Job: lead hot propane vapour from a compressor to its condenser, in a chiller built 400 times a year.

Positions are x right of the centreline, y back from the cabinet front, z above the bench.
- Compressor socket: mouth at (68, 275, 120), facing right, 8.1 mm bore, 9 mm deep.
- Condenser socket: mouth at (77, 62.7, 45), facing right, 8.1 mm bore, 6 mm deep.
- Both joints are torch brazed.
- The compressor stands on rubber and can move 1 mm sideways and 1.5 mm upward in a jolt; the condenser is fixed.
- Room: the compressor reaches x = 72 and the side wall starts at x = 104. A grille in that wall has a folded rim at y = 109, which reaches in to x = 98.5 from z = 18 to 292. The chassis rim, inner face at x = 96.5, rises to z = 38. A drier fills x = 62 to 82 from y = 130 to 210, up to z = 38. Another 8 mm tube runs at x = 90.5, z = 32.5, in front of y = 75.
- 15 bar running, 25 bar at most.

The shortest route would be nearly straight, and would pass the compressor's movement into the brazed joints. I add length instead. The line leaves the compressor, rises 70 mm, runs 75 mm forward, drops 145 mm and then goes forward to the condenser.

It is soft copper tube, 8 × 0.7 mm, CNC bent. All five bends have a 12.5 mm radius, so one former does them. The end at the condenser keeps 7 mm straight, of which 6 mm enters the socket.

The long runs lie at x = 90.5, which leaves 9.5 mm to the wall, 4 mm to the grille's rim and 4.5 mm over the tube below.

Pressure is no difficulty: 2.5 × 6.6 / (2 × 0.7) = 12 MPa. Movement is. If the 145 mm drop took all of it, each 0.1 mm fore and aft would cost 3 × 110,000 × 8 × 0.1 / 145² = 13 MPa. The other legs share it, but a full jolt, sideways and upward, still has to be tested.

CAD program (build123d, mm):

```python
"""Discharge line."""

import math
from build123d import *

TUBE_PITCH = 25
TUBES = 10
ROW_PITCH = TUBE_PITCH * math.sin(math.radians(60))
ROWS = [[(41 + row * ROW_PITCH, 32.5 + (k + row / 2) * TUBE_PITCH) for k in range(TUBES)] for row in (0, 1)]
CASING_X = 65
MOUTH_X, MOUTH_DEEP = CASING_X + 12, 6  # the hairpins' sockets stand clear of tube plate and fins, for the torch
STUB_X = 68
STUB_Y = 275
DISCHARGE_Z = 120
LINE_D, LINE_WALL, LINE_R, LINE_X, SOCKET = 8, 0.7, TUBE_PITCH / 2, 90.5, 9
(LIQUID_Y, LIQUID_Z), (HOT_Y, HOT_Z) = ROWS[0][0], ROWS[1][0]
DISCHARGE = [(STUB_X - SOCKET, STUB_Y, DISCHARGE_Z), (LINE_X, STUB_Y, DISCHARGE_Z), (LINE_X, STUB_Y, 190), (LINE_X, 200, 190),
             (LINE_X, 200, HOT_Z), (LINE_X, HOT_Y, HOT_Z), (MOUTH_X - MOUTH_DEEP, HOT_Y, HOT_Z)]
points = DISCHARGE
d = LINE_D
wall = LINE_WALL
radius = LINE_R

with BuildPart() as pipe:
    with BuildLine() as path:
        FilletPolyline(*points, radius=radius)
    with BuildSketch(Plane(points[0], z_dir=Vector(points[1]) - Vector(points[0]))):
        Circle(d / 2)
        Circle(d / 2 - wall, mode=Mode.SUBTRACT)
    sweep(path=path.line)

result = pipe.part
```
